- Lower housing of an 11 kg robotic mower: carries all machinery and keeps out water jets. 60,000 a year.
- Datum: ground under the drive axle's middle; x across, y rearward, z up; mm.
- Two wheel drives: axle z110, mounting faces x±134.5, spigot 60, four 4.2 screws diagonally on radius 40; 9 N m peak each.
- Blade-motor cup: diameter 68, axis (0,-141), bottom z103, top z217, slides 50 down without turning. Two 8 mm lugs along x, highest at z197. Blades sweep radius 110 at z30–80, in a moving skirt of radius 115.4.
- Bellows ring under the floor at z129.4: six 2.9 screws, radius 66.
- Lifting sleeve turns round the cup: bore radius 38.9 at its foot, z133. Its knob gear: (0,-66).
- Caster bushes from below: (±123,-337), seat z114.
- Battery 101x41x65 from below: centre (0,64), underside z76. Its strap: two 3.5 screws at (±62,64). Its socket, 16x8, from above: (34,76), seat z153.5.
- Battery hatch from below, with a gasket against the keel at z70: six M3 screws in inserts, at x0 and x±70, y31 and y97.
- Boards: 160x110 at (0,5,153.5); 100x88 at (0,-272,140); four Hall boards 38x16 at (±123,-337,156.5) and (±52,-345,137.5).
- Cable clips from above, seat z153.5: six 2.9 screws at (±104,-170), (±104,-112), (70,-158) and (-70,-124).
- Bumper posts: (±113,-226), (±78,-353). Two bumper springs, 8 across, lie along y and push on tabs at (±22,-339), z124.6. Tail cover screws: (±62,118.5).
- Lid: seals on an edge at z160, 15 screws.

The blades decide the shape. They rise to 80 mm, so the floor ahead of the axle lies at 129.4. Behind them a keel drops to 70 and houses drives and battery.

Glass-filled polypropylene is stiff, takes up little water and moulds all the bosses in one shot. Outer walls are 3.8 mm, with ribs across the floors. The outside is drawn downward; only the two drive mounts, with their bores and O-ring seats, need side slides.

A drum stands on the floor round the cup. Four straight ribs guide the cup with 0.2 mm of clearance each, so the drum itself can have draft. Two slots, 8.4 mm wide at the foot, take the lugs and stop the cup from turning.

Battery bay and caster towers are pockets closed at the top, so water from below stays outside; only the battery's socket needs an opening, which the hatch's gasket keeps dry. A toothed wall hangs in front of the blades and beside them as a second guard, but only at the highest cuts: it ends at z75, and its front teeth at z66. With the blades lower than that, the moving skirt alone guards them. The upper edge ends in a plain tongue for the lid's seal, with the screw ears outside it.

The part in build123d (millimetres):

```python
"""Tub."""

import math
from functools import cache
from build123d import *

SIDES = (-1, 1)
WALL = 3
COVER_WALL = 2.5
TUB_WALL = 3.8
BUMPER_WALL = 4
DRAFT = 1
FINE_DRAFT = 0.6
AXLE_Z = 110
CASTER_X = 123
SWIVEL_Y = -337
DISC_Y = -141
CUT_HIGH = 80
CUT_LOW = 30
BUMPER_TOP_Z = 129
FLOOR_Z = 129.4
POST_Z = BUMPER_TOP_Z - BUMPER_WALL - 0.3
BUMPER_POSTS = [(s * x, y) for s in SIDES for x, y in ((113, -226), (78, -353))]
SPRING_X, SPRING_Y, SPRING_L, SPRING_D, SPRING_Z = 22, -352, 26, 8, 124.6
BUMP_MAGNETS = [(s * 52, -345) for s in SIDES]
SMALL, MEDIUM, LARGE, HEAVY = (2.2, 1.75, 2.5, 5), (2.9, 2.3, 3.3, 6.4), (3.5, 2.8, 4, 7.6), (4.2, 3.35, 4.6, 9)
TAIL_POSTS = [(s * 62, 118.5) for s in SIDES]
BUSH_SEAT_Z = 114
TOWER_BORE = 18.8
BUSH_SCREWS = [polar(17, a) for a in (120, 300)]
MODULE, RING_TEETH, KNOB_TEETH = 1.5, 65, 35
KNOB_Y = DISC_Y + MODULE * (RING_TEETH + KNOB_TEETH) / 2
TUB_PLAN = [(0, 130, 0), (85, 130, 20), (126, 85, 20), (126, -268, 20), (150, -292, 15), (150, -347, 15), (128, -368, 15), (0, -368, 0)]
KEEL_PLAN = [(0, -28, 0), (30, -28, 60), (74, -49, 20), (170, -49, 0), (170, 108, 0), (0, 108, 0)]
TUB_DRAFT = 1.2
KEEL_Z = 70
EAR_Z = 154
TONGUE_Z = 160
FLOOR_TOP = FLOOR_Z + TUB_WALL
EARS = [(0, -376.5, 270), *((s * x, y, 90 - s * (90 - way)) for s in SIDES for x, y, way in
                            ((45, 138.5, 90), (111.8, 113.2, 42.3), (134.5, 58, 0), (134.5, -58, 0), (134.5, -190, 0), (158.5, -319, 0), (102, -376.5, -90)))]
GUARD_R, GUARD_Z, GUARD_TOOTH_Z, GUARD_TOOTH_PITCH = 118.5, 75, 66, 26.8
CLIPS = {6: [(s * 104, y) for s in SIDES for y in (-170, -112)], 8: [(70, -158)], 4: [(-70, -124)]}
CLIP_Z = 153.5
BAY_Y = 64
BAY_MOUTH = (146, 48)
BAY_POCKET = (104, 44)
BAY_LEDGE_Z = 76
BAY_ROOF_Z = 143
HATCH_SCREWS = [(x, BAY_Y + s * 33) for x in (-70, 0, 70) for s in SIDES]
STRAP_X = 62
SOCKET_AT = (34, 76)
SOCKET_SIZE = (16, 8)
SOCKET_SEAT_Z = 153.5
SOCKET_EAR = 12.5
MOUNT_Z = 134.5
SPIGOT_D = 60
MOUNT_SCREWS, GEARBOX_SCREWS = ([polar(r, 45 + 90 * k) for k in range(4)] for r in (40, 25))
CUP_D = 68
CUP_TOP = 217
LUG_D = 8
LUG_Z = 197
LEAD_NOTCH_Z = 204
RING_SCREWS = [polar(66, 60 * k) for k in range(6)]
CONTROL_AT = (0, 5, 153.5)
CONTROL_HOLES = [(s * 45, y) for s in SIDES for y in (-49, 48)]
CONTROL_RESTS = [((78, -48), (78, -26)), ((53, 43), (79, 43))]  # ribs that bear the push on the plugs along each side
COMPUTER_AT = (0, -272, 140)
COMPUTER_HOLES = [(s * 27, d * 21) for s in SIDES for d in SIDES]
HALL_HOLES = [(-16, 0), (16, 0)]
TOWER_TOP, LIFT_BOARD_Z, BUMP_BOARD_Z = 153.4, 156.5, 137.5


def tan(degrees):
    return math.tan(math.radians(degrees))


def polar(r, degrees, x=0, y=0):
    return x + r * math.cos(math.radians(degrees)), y + r * math.sin(math.radians(degrees))


def both(half):
    """The corners of a symmetric outline, from those at x >= 0."""
    return [*half, *((-c[0], *c[1:]) for c in reversed(half) if c[0])]


def oblong(w, length, r=0, x=0, y=0):
    return [(x + a * w / 2, y + b * length / 2, r) for a, b in ((-1, -1), (1, -1), (1, 1), (-1, 1))]


def outline(corners, z=0, grow=0):
    """A closed wire at height z through corners (x, y, radius), moved outward by grow."""
    if sum(a[0] * b[1] - a[1] * b[0] for a, b in zip(corners, [*corners[1:], corners[0]])) < 0:
        corners = corners[::-1]
    spots, bends = [Vector(c[0], c[1], z) for c in corners], []
    for k, (corner, p) in enumerate(zip(corners, spots)):
        a, b = (p - spots[k - 1]).normalized(), (spots[(k + 1) % len(spots)] - p).normalized()
        turn = math.atan2(a.cross(b).Z, a.dot(b))
        p += Vector(a.Y + b.Y, -a.X - b.X) * (grow / (1 + a.dot(b)))
        r = max(corner[2] + grow * math.copysign(1, turn), 0.3) if len(corner) > 2 and corner[2] else 0
        run = r * abs(math.tan(turn / 2))
        bends.append((p - a * run, p + (b - a).normalized() * (r / math.cos(turn / 2) - r), p + b * run) if r else (p,))
    edges = []
    for bend, following in zip(bends, [*bends[1:], bends[0]]):
        edges += [Edge.make_three_point_arc(*bend)] if len(bend) > 1 else []
        edges.append(Edge.make_line(bend[-1], following[0]))
    return Wire(edges)


def prism(corners, z0, z1, grow=0, draft=DRAFT):
    """The outline at z0, drawn to z1; it narrows on the way by the draft, or widens if that is negative."""
    if not draft:
        return Solid.extrude(Face(outline(corners, z0, grow)), (0, 0, z1 - z0))
    return Solid.make_loft([outline(corners, z0, grow), outline(corners, z1, grow - abs(z1 - z0) * tan(draft))], ruled=True)


def along(corners, y0, y1, draft=0):
    """A front profile (x, z, radius), drawn along y."""
    return Plane.XZ * prism(corners, -y0, -y1, draft=draft)


def peg(at, z0, z1, d, draft=FINE_DRAFT):
    """A round boss or hole at (x, y), d across at z0, that narrows toward z1."""
    base = Plane((*at, z0), x_dir=(1, 0, 0), z_dir=(0, 0, math.copysign(1, z1 - z0)))
    return Solid.make_cone(d / 2, d / 2 - abs(z1 - z0) * tan(draft), abs(z1 - z0), base) if draft else Solid.make_cylinder(d / 2, abs(z1 - z0), base)


def rod(at, z0, z1, d):
    return peg(at, z0, z1, d, 0)


def rib(a, b, z0, z1, t=1.8):
    """A rib from a to b, t thick at its root z0."""
    side = Vector(a[1] - b[1], b[0] - a[0]).normalized() * (t / 2)
    return prism([(p[0] + s * side.X, p[1] + s * side.Y) for p, s in ((a, 1), (a, -1), (b, -1), (b, 1))], z0, z1, draft=FINE_DRAFT)


def turned(profile, at=(0, 0)):
    """A profile (radius, z, corner radius) revolved about the upright through (x, y)."""
    return Pos(*at) * Solid.revolve(Plane.XZ * Face(outline(profile)), 360, Axis.Z)


def round_about(shape, count, start=0):
    return [shape.rotate(Axis.Z, start + 360 * k / count, transform=True) for k in range(count)]


def closed(half):
    """both(), for an outline that crosses the centre line square."""
    return both([c for c in half if c[0]])


def wheel_frame(side):
    return Plane((0, 0, AXLE_Z), x_dir=(0, side, 0), z_dir=(side, 0, 0)).location


def shifted(spots, x, y):
    return [(x + a, y + b) for a, b in spots]


SWIVELS = [(s * CASTER_X, SWIVEL_Y) for s in SIDES]
STRAP_SCREWS = [(s * STRAP_X, BAY_Y) for s in SIDES]
SOCKET_SCREWS = shifted([(s * SOCKET_EAR, 0) for s in SIDES], *SOCKET_AT)
CLIP_SCREWS = [at for spots in CLIPS.values() for at in spots]
CUT_TRAVEL = CUT_HIGH - CUT_LOW


def tub_body(wall):
    """The tub with its keel for the drives and the battery, or the room inside it."""
    keel = prism(closed(KEEL_PLAN), FLOOR_Z + wall, 60, -wall)
    step = prism(oblong(400, 600, y=-120), FLOOR_Z + wall, 62, draft=0) - keel
    top = TONGUE_Z + 1 if wall else EAR_Z
    return prism(closed(TUB_PLAN), top, KEEL_Z + wall, (top - EAR_Z) * tan(TUB_DRAFT) - wall, TUB_DRAFT) - step


def tub_hollows(wall):
    """What is open from below: the battery bay and the two blind caster towers; with a wall, their outsides."""
    return [prism(oblong(*BAY_MOUTH, 4, y=BAY_Y), KEEL_Z - 1, BAY_LEDGE_Z + wall, wall), prism(oblong(*BAY_POCKET, 2, y=BAY_Y), KEEL_Z, BAY_ROOF_Z + wall, wall, FINE_DRAFT),
            *(peg(at, BUSH_SEAT_Z, TOWER_TOP - COVER_WALL + wall, TOWER_BORE + 2 * wall) for at in SWIVELS)]


def tower_foot(x, y):
    """The part of a caster tower under the floor, with two screw bosses and four gussets."""
    gusset = rib((10, 0), (22, 0), FLOOR_Z + 1, BUSH_SEAT_Z + 1, 2.6) & along([(9, FLOOR_Z + 2), (23, FLOOR_Z + 2), (12.8, BUSH_SEAT_Z), (9, BUSH_SEAT_Z)], -5, 5)
    return [Pos(x, y) * part for part in (peg((0, 0), BUSH_SEAT_Z, FLOOR_Z + 1, TOWER_BORE + 5.8, -FINE_DRAFT), *(peg(at, BUSH_SEAT_Z, FLOOR_Z + 1, MEDIUM[3], -FINE_DRAFT) for at in BUSH_SCREWS),
                                          *(rib(polar(11, a), polar(15, a), FLOOR_Z + 1, BUSH_SEAT_Z, 2.6) for a in (120, 300)), *round_about(gusset, 2), *round_about(gusset, 2, 60))]


def tub_ear(x, y, way):
    plate = prism([(-9.8, -8), (4.5, -8, 4), (4.5, 8, 4), (-9.8, 8)], EAR_Z, EAR_Z - WALL, draft=2)
    gussets = [rib((-9.8, s * 6), (2, s * 6), EAR_Z - 1, 140) & along([(-11, 139), (-8.6, 141), (2.5, EAR_Z - 2.5), (2.5, EAR_Z), (-11, EAR_Z)], -9, 9) for s in SIDES]
    return [Pos(x, y) * Rot(0, 0, way) * part for part in (plate, *gussets)]


def blade_guard():
    """The wall round the cutting disc, with its teeth and a rib in front of each."""
    horseshoe = [(GUARD_R, -47.5), *((x, DISC_Y - GUARD_R, GUARD_R - 0.5) for x in (GUARD_R, -GUARD_R)), (-GUARD_R, -47.5)]
    wall = prism(horseshoe, FLOOR_Z + 1, GUARD_TOOTH_Z, 1.5, FINE_DRAFT) - prism(horseshoe[1:3] + [(-GUARD_R, 0), (GUARD_R, 0)], FLOOR_Z + 2, GUARD_TOOTH_Z - 1, -1.5, -FINE_DRAFT)
    spots = [(k + 0.5) * GUARD_TOOTH_PITCH for k in range(-4, 4)]
    teeth = [(x + d, z) for x in spots for d, z in ((-2.1, GUARD_Z), (-1.6, GUARD_TOOTH_Z - 1), (1.6, GUARD_TOOTH_Z - 1), (2.1, GUARD_Z))]
    front = lambda x, reach=0: polar(GUARD_R + reach, math.degrees(math.asin(x / GUARD_R)) - 90, 0, DISC_Y)
    return [*(wall & along([(-130, 140), (-130, GUARD_Z), *teeth, (130, GUARD_Z), (130, 140)], -300, -47.3)).solids(),
            *(rib(front(x), front(x, 8), FLOOR_Z + 1, GUARD_TOOTH_Z + 1, 3) for x in spots)]


def guide_drum():
    """The motor cup slides on four straight ribs in it; two slots take the cup's lugs, and a notch its lead."""
    r = CUP_D / 2
    drum = turned([(r + 0.8, FLOOR_Z), (r + 4.6, FLOOR_Z), (r + 3.65, CUP_TOP), (r + 1.75, CUP_TOP)])
    way = rib((r - 1, 0), (r + 2.9, 0), FLOOR_Z, CUP_TOP - 3, 4) - prism(oblong(2 * r + 0.4, 20), 120, 230, draft=0)
    slots = [prism(oblong(100, LUG_D + 0.4), LUG_Z - CUT_TRAVEL - LUG_D / 2 - 0.3, 220, draft=-FINE_DRAFT), prism(oblong(12, 30, y=-r), LEAD_NOTCH_Z, 220, draft=-3)]
    return Pos(0, DISC_Y) * drum.fuse(*round_about(way, 4, 45)).cut(*slots)


@cache
def tub_without_mounts():
    lift_posts = [at for x, y in SWIVELS for at in shifted(HALL_HOLES, x, y)]
    bump_posts = [at for x, y in BUMP_MAGNETS for at in shifted(HALL_HOLES, x, y)]
    control_posts = shifted(CONTROL_HOLES, *CONTROL_AT[:2])
    # Screwed from above: places, seat, the pilot hole's floor, screw
    posts = [(lift_posts, LIFT_BOARD_Z, FLOOR_TOP + 8, SMALL), (bump_posts, BUMP_BOARD_Z, FLOOR_TOP - 1.6, SMALL), (shifted(COMPUTER_HOLES, *COMPUTER_AT[:2]), COMPUTER_AT[2], FLOOR_TOP - 1, MEDIUM),
             ([p for p in control_posts if p[1] < 0], CONTROL_AT[2], FLOOR_TOP, MEDIUM), ([p for p in control_posts if p[1] > 0], CONTROL_AT[2], BAY_ROOF_Z + 1.2, MEDIUM),
             (SOCKET_SCREWS, SOCKET_SEAT_Z, BAY_ROOF_Z + 1.2, MEDIUM), (CLIP_SCREWS, CLIP_Z, FLOOR_TOP, MEDIUM)]
    # Screwed from below into blind bosses: places, face, depth, pilot, boss
    blind = [(shifted(RING_SCREWS, 0, DISC_Y), FLOOR_Z, 10, MEDIUM[1], MEDIUM[3]),
             (BUMPER_POSTS, POST_Z, 13, LARGE[1], LARGE[3]), (TAIL_POSTS, FLOOR_Z, 11.5, LARGE[1], LARGE[3]), (STRAP_SCREWS, BAY_LEDGE_Z, 9.5, LARGE[1], LARGE[3])]
    with BuildPart() as room:
        add(tub_body(TUB_WALL))
        add([*tub_hollows(COVER_WALL), *(peg(at, z, BAY_ROOF_Z + 1 if floor > BAY_ROOF_Z else FLOOR_Z, screw[3], -FINE_DRAFT) for spots, z, floor, screw in posts for at in spots),
             *(peg(at, z + depth + 2, z, boss, -FINE_DRAFT) for spots, z, depth, _, boss in blind for at in spots), *(peg(at, KEEL_Z + 11, KEEL_Z, 8, -FINE_DRAFT) for at in HATCH_SCREWS),
             peg((0, KNOB_Y), FLOOR_Z, FLOOR_TOP + 11, 16.7),
             *(rib(polar(56, a, 0, DISC_Y), polar(end, a, 0, DISC_Y), FLOOR_Z, FLOOR_TOP + 5, 2.2) for a, end in ((0, 124), (180, 124), (25, 137), (155, 137), (-25, 137), (205, 137))),
             *(rib((s * 58, -322), (s * 58, -205), FLOOR_Z, FLOOR_TOP + 5, 2.2) for s in SIDES), rib((-124, -212), (124, -212), FLOOR_Z, FLOOR_TOP + 4, 2.2),
             *(rib((s * x, -50), (s * x, 106), KEEL_Z, KEEL_Z + 10.5, 2.6) for s in SIDES for x in (88, 106)), *(rib((-124, y), (124, y), KEEL_Z, KEEL_Z + 10, 2.6) for y in (-14, 18)),
             *(rib((s * 58, y), (s * 150, y), FLOOR_Z, FLOOR_TOP + 7, 2.6) for s in SIDES for y in (-250, -290)), *(rib((s * 98, -366), (s * 98, -52), FLOOR_Z, FLOOR_TOP + 6, 2.6) for s in SIDES),
             *(rib(*((s * x, y) for x, y in ends), KEEL_Z, CONTROL_AT[2], 3.4) for s in SIDES for ends in CONTROL_RESTS),
             *(rib((s * 112, y), (s * 128, y), KEEL_Z, TONGUE_Z - 4, 3.2) for s in SIDES for y in (46, 70))], mode=Mode.SUBTRACT)
    with BuildPart() as tub:
        add(tub_body(0))
        add([prism(closed(TUB_PLAN), EAR_Z, TONGUE_Z, draft=2), *(part for ear in EARS for part in tub_ear(*ear)), *blade_guard(), *(part for at in SWIVELS for part in tower_foot(*at)),
             *(peg(at, FLOOR_Z + 1, POST_Z, 8) for at in BUMPER_POSTS),
             *(prism(oblong(SPRING_D, 2.6, 0, s * SPRING_X, SPRING_Y + SPRING_L / 2 + 1.3), FLOOR_Z + 1, SPRING_Z - 3.5, 0.06, FINE_DRAFT) for s in SIDES)])
        add([room.part, *tub_hollows(0), peg((0, KNOB_Y), FLOOR_Z - 1, FLOOR_TOP + 8.5, 11.6), rod((0, DISC_Y), 120, 140, CUP_D + 5),
             prism(oblong(*SOCKET_SIZE, 1, *SOCKET_AT), BAY_ROOF_Z - 1, BAY_ROOF_Z + 4, 0.4), *(peg(at, BUSH_SEAT_Z - 1, FLOOR_Z + 1, MEDIUM[1]) for x, y in SWIVELS for at in shifted(BUSH_SCREWS, x, y)),
             *(peg(at, z + 1, floor, screw[1]) for spots, z, floor, screw in posts for at in spots), *(peg(at, z - 1, z + depth, pilot) for spots, z, depth, pilot, _ in blind for at in spots),
             *(rod(at, KEEL_Z - 1, KEEL_Z + 9, 4) for at in HATCH_SCREWS), *(peg((x, y), EAR_Z + 1, EAR_Z - 4, LARGE[2], -DRAFT) for x, y, _ in EARS)], mode=Mode.SUBTRACT)
        add(guide_drum())
    return tub.part


def drive_mount(side):
    """The ring and the four bosses outside a side wall."""
    return [wheel_frame(side) * part for part in (peg((0, 0), MOUNT_Z, 123.8, SPIGOT_D + 8.4, -DRAFT), *(peg(at, MOUNT_Z, 123.8, HEAVY[3], -DRAFT) for at in MOUNT_SCREWS))]


def drive_bore(side, end=MOUNT_Z + 1):
    """The bore for the drive's spigot, with the seat of its O-ring, and the pilot holes."""
    r = SPIGOT_D / 2
    bore = turned([(0, 118), (r - 0.05, 118), (r + 0.12, MOUNT_Z - 1.5), (r + 2.55, MOUNT_Z - 1.5), (r + 2.65, end), (0, end)])
    return [wheel_frame(side) * part for part in (bore, *(peg(at, end, 124.7, HEAVY[1]) for at in MOUNT_SCREWS))]


@cache
def make_tub():
    with BuildPart() as tub:
        add(tub_without_mounts())
        add([part for s in SIDES for part in drive_mount(s)])
        add([part for s in SIDES for part in drive_bore(s)], mode=Mode.SUBTRACT)
    return tub.part


result = make_tub()
```
